Discs, 7 mm across and 3 mm thick, leave a vibrating bowl toward -y along an open channel. This part keeps them flat. Datum: bowl axis and seat; mm.

- Channel: x 102.7 to 110.3, floor at height 32.5. A ramp brings the row down to it, from height 34 at y 19 to 32.5 at y -6. Its outer wall reaches x 122.5, top 35.5, from y 19 to -71, with M3 inserts at x 117, y -44 and -61.5 for M3x8 screws.
- Inner guide: x 100 to 102.7, top 35.5; tip at y -6, full width from y -26.
- A rail, top 41.5, lies inside x 91.3 from y -40 on.
- The channel ends in a 45 degree mitre from (110.3, -74) to (91.3, -93). Reach over the next track's start; without a track, discs tip off there and must not jam.
- A disc riding on another must be pushed inward, off the row, before the guide.
- The bowl's opening ends at height 45.5.
- 200 a year.

The underside has several levels and a slanted entry, and 200 a year doesn't pay for a mould. PA12 powder printing builds it in one piece.

It stands on the channel's outer wall at height 35.5 and is 9.5 mm thick there. Over the channel the roof is at 37.5, which leaves 5 mm, narrowing to 3.5 mm at the top of the ramp: one 3 mm disc passes, two stacked at 6 mm don't. The entry edge slants from x 110.3 at y 19 to x 100 at y 4. A riding disc meets it and slides inward, 10 mm before the guide's tip.

A rib under the roof comes down to 35.5 and closes the 2 mm slit above the guide; its sloping flank still leaves 3.4 mm at the channel's inner edge. It sinks out of the roof gradually between y -26 and -40, so it presents no step.

The cover runs on to y -91.5, over the next track's start. Past the outer wall its underside is relieved by 2 mm, as room for a tipping disc. Screw heads are sunk 7 mm; the 2.5 mm left beneath gives 5.5 mm of thread.

CAD program (CadQuery, mm):

```python
"""Outlet cover. Keeps the row flat, and reaches over the start of the next track. It shares the bowl's origin."""

import cadquery as cq

CLEAR = {3: 3.4, 4: 4.5, 5: 5.5, 6: 6.6, 8: 9}      # clearance holes
OUT_X = 122.5
OUT_START = 19
CHANNEL_X = 110.3
CHANNEL_W = 7.6
GUIDE_W = 2.7
SPLIT_Z, COVER_TOP, COVER_X, COVER_END, BLOCK_END = 35.5, 45, 91.5, -91.5, -71
RELIEF_H, COVER_RIB, COVER_SLOPE, COVER_EDGE, COVER_RIM = 2, (98, 102), 3.5, 1, 2
SHED_END = -40
GUIDE_FULL_Y = -26
GUIDE_X = CHANNEL_X - CHANNEL_W - GUIDE_W
DEFLECTOR_Y = 4
COVER_SCREWS, COVER_SINK, SINK_D = [(117, -61.5), (117, -44)], 7, 6

roof = SPLIT_Z + RELIEF_H
cover = (
    cq.Workplane("XZ", origin=(0, OUT_START, 0))
    .polyline([(COVER_X, roof), (COVER_RIB[0], roof), (COVER_RIB[0], SPLIT_Z), (COVER_RIB[1], SPLIT_Z), (COVER_RIB[1] + COVER_SLOPE, roof),
               (CHANNEL_X, roof), (CHANNEL_X, SPLIT_Z), (OUT_X, SPLIT_Z), (OUT_X, COVER_TOP), (COVER_X, COVER_TOP)])
    .close()
    .extrude(OUT_START - COVER_END)
)
cover = cover.faces(">Z").edges("<Y").chamfer(1.2 * COVER_EDGE)
cover = (
    cover.faces(">X")
    .edges(cq.selectors.BoxSelector((OUT_X - 1, COVER_END - 1, SPLIT_Z + 1), (OUT_X + 1, 0, COVER_TOP + 1)))
    .fillet(COVER_EDGE)
)

# slanted entry that turns away what stands too high; the rib rises out of the roof only behind the guide's lead-in
entry = (
    cq.Workplane("XY")
    .polyline([(COVER_X, SHED_END), (GUIDE_X, GUIDE_FULL_Y), (GUIDE_X, DEFLECTOR_Y), (CHANNEL_X, OUT_START), (COVER_X, OUT_START)])
    .close()
    .extrude(COVER_TOP)
)
lead_in = (
    cq.Workplane("YZ", origin=(COVER_X, 0, 0))
    .polyline([(SHED_END, SPLIT_Z), (OUT_START, SPLIT_Z), (OUT_START, roof), (GUIDE_FULL_Y, roof)])
    .close()
    .extrude(CHANNEL_X - COVER_X)
)
cover = cover.cut(entry).cut(lead_in)

# room for a part that tips off the mitre when no track follows
room = cq.Workplane("XY", origin=(CHANNEL_X, COVER_END + COVER_RIM, SPLIT_Z)).box(
    OUT_X - COVER_RIM - CHANNEL_X, BLOCK_END - COVER_END - COVER_RIM, RELIEF_H, centered=False)
cover = cover.cut(room)

cover = (
    cover.copyWorkplane(cq.Workplane("XY", origin=(0, 0, COVER_TOP)))
    .pushPoints(COVER_SCREWS)
    .cboreHole(CLEAR[3], SINK_D, COVER_SINK)
)

result = cover
```
